The pump of a pool robot blows up to 20 m³ of water an hour out through its top cover. Design the guard for that outlet.

Datum: the pump's axis, at the nozzle's end. The nozzle's bore is 50.4 mm there. The cover has a round hole of 54 mm, whose collar faces down 2.2 mm above the datum and is 58 mm across. The cover's outside is a sphere of 370 mm radius, 7.5 mm above the datum on the axis and nearly level there; its crown lies 19 mm ahead of the axis. The guard may stand up to 2 mm above it and must not touch the nozzle.

No opening should be wider than 6 mm, for children's fingers. A screwdriver with a 6 mm shank must pass down the axis to the impeller's screw. Sun and chlorinated water. 30,000 a year.

ASA keeps its colour in the sun, and the part is a straight open-and-shut injection moulding. A 1.4 mm flange bears on the collar from below, so the jet pushes the guard into its seat. It is glued there, or it would drop onto the nozzle when the pump stops. It clears the nozzle by 0.8 mm. The rim stands 1.4 mm above the cover and shields the edge of the hole, while the bars end 0.5 mm below the surface.

Three rings on six spokes leave about 76% of the bore open. The two outer rings are 1.6 mm thick, the hub and the spokes 1.4 mm. The bars are 6.7 mm deep at the front and 4.2 mm at the rear, where the cover falls away, which makes them stiff although they are thin.

The two outer rings stand at radii of 11.3 and 18.6 mm, so every row of slots is 5.7 to 6 mm wide. At 11 and 18 mm, and 1.4 mm thick, they would leave an outer row of 6.5 to 6.7 mm, which misses the finger limit.

The hub is 6.6 mm at its narrowest, because the screwdriver needs it. Open, it would miss the finger limit by 0.6 mm, so a plug of black EPDM closes it and comes out for the screwdriver. The jet pushes the plug upward, so its foot catches under a ledge: the hub has a recess from below, 7.6 mm wide and 1.5 mm deep, which leaves its wall 0.9 mm thick there. The plug is a moulding of its own, and the model below is the grille alone. The plug's head is 9 mm wide and 1.2 mm high, its neck 6.5 mm wide and 4.7 mm long, its foot 7.4 mm wide and 1.3 mm high. The foot stays inside the hub, clear of the nozzle; the head stands 0.7 mm above the cover, and a small blade lifts it out. With the plug in, about 74% of the bore is open. It must go back in after each service, or the hub is open to a finger.

The part in build123d (millimetres):

```python
"""Outlet grille. Its top follows the cover's outside, here called the roof. A driver reaches the impeller's screw through its hub, which a rubber plug closes at other times.
z = 0 is the flange's underside, 0.8 above the nozzle's end, on the pump's axis; -y points ahead."""

import math
from build123d import *

RIB = 1.8
DRAFT = 1  # degrees
ROOF_R, ROOF_Y, ROOF_Z = 370, 78, 263
PUMP_Y, OUTLET_D = 97, 54
DUCT = ((36.8, 197), (36.5, 217.5), (25, 246), (25.2, 255))  # inner radius, z: mouth, joint, throat, end
GRILLE_Z, GRILLE_FLANGE, GRILLE_PROUD = DUCT[-1][1] + 0.8, 1.4, 1.4
GRILLE_RINGS = ((4, 1.4), (11.3, 1.6), (18.6, 1.6))  # radius, thickness at the foot: no slot is wider than 6, for children's fingers


def slope(degrees):
    return math.tan(math.radians(degrees))


def oblong(x0, x1, y0, y1, r=0):
    return [(x0, y0, r), (x1, y0, r), (x1, y1, r), (x0, y1, r)]


def outline(corners, z=0, grow=0, least=0.3):
    """A closed wire at height z through corners (x, y, radius), counter-clockwise, moved outward by grow."""
    bends = []
    for before, (x, y, r), after in zip([corners[-1], *corners], corners, [*corners[1:], corners[0]]):
        a, b = Vector(x - before[0], y - before[1]).normalized(), Vector(after[0] - x, after[1] - y).normalized()
        turn = math.atan2(a.cross(b).Z, a.dot(b))
        out = Vector(a.Y + b.Y, -a.X - b.X).normalized()
        tip = Vector(x, y, z) + out * (grow / math.cos(turn / 2))
        if r:
            r = max(r + grow * math.copysign(1, turn), least)
            run = r * abs(math.tan(turn / 2))
            bends.append((tip - a * run, tip - out * math.copysign(r / math.cos(turn / 2) - r, turn), tip + b * run))
        else:
            bends.append((tip,))
    edges = []
    for bend, following in zip(bends, [*bends[1:], bends[0]]):
        if len(bend) == 3:
            edges.append(Edge.make_three_point_arc(*bend))
        edges.append(Edge.make_line(bend[-1], following[0]))
    return Wire(edges)


def prism(corners, z0, z1, draft=DRAFT, grow=0, least=0.3):
    """The outline at z0, carried to z1; it narrows by the draft on the way, or widens if that is negative."""
    return Solid.make_loft([outline(corners, z0, grow, least), outline(corners, z1, grow - abs(z1 - z0) * slope(draft), least)], ruled=True)


def rib(a, b, z0, z1, thick=RIB, draft=0.6):
    """A rib from a to b that stands on z0."""
    run = Vector(*b) - Vector(*a)
    return Pos(*a) * Rot(Z=math.degrees(math.atan2(run.Y, run.X))) * prism(oblong(0, run.length, -thick / 2, thick / 2), z0, z1, draft)


def turned(points):
    """A profile of (radius, z), turned about z."""
    return Solid.revolve(Face(Wire.make_polygon([(r, 0, z) for r, z in points])), 360, Axis.Z)


def ring_of(shape, count, start=0):
    return [Rot(Z=start + 360 * k / count) * shape for k in range(count)]


def roof(sunk):
    return Pos(0, ROOF_Y, ROOF_Z - ROOF_R) * Rot(0, 90, 0) * Solid.make_sphere(ROOF_R - sunk)


bore, edge, high = DUCT[-1][0], OUTLET_D / 2, 10
here = Pos(0, -PUMP_Y, -GRILLE_Z)
with BuildPart() as grille:
    add([*ring_of(rib((4, 0), (bore + 0.6, 0), 0, high, 1.4), 6), *(turned([(r - t / 2, 0), (r + t / 2, 0), (r + t / 2 - 0.15, high), (r - t / 2 + 0.15, high)]) for r, t in GRILLE_RINGS)])
    add(here * roof(0.5), mode=Mode.INTERSECT)
    add(turned([(0, -1), (3.82, -1), (3.78, 1.5), (0, 1.5)]), mode=Mode.SUBTRACT)  # the ledge that holds the plug's foot against the jet
    add(turned([(bore, 0), (edge + 2, 0), (edge + 2, GRILLE_FLANGE), (edge - 0.1, GRILLE_FLANGE), (edge - 0.2, high), (bore + 0.15, high)]) & here * roof(-GRILLE_PROUD))

result = grille.part
```
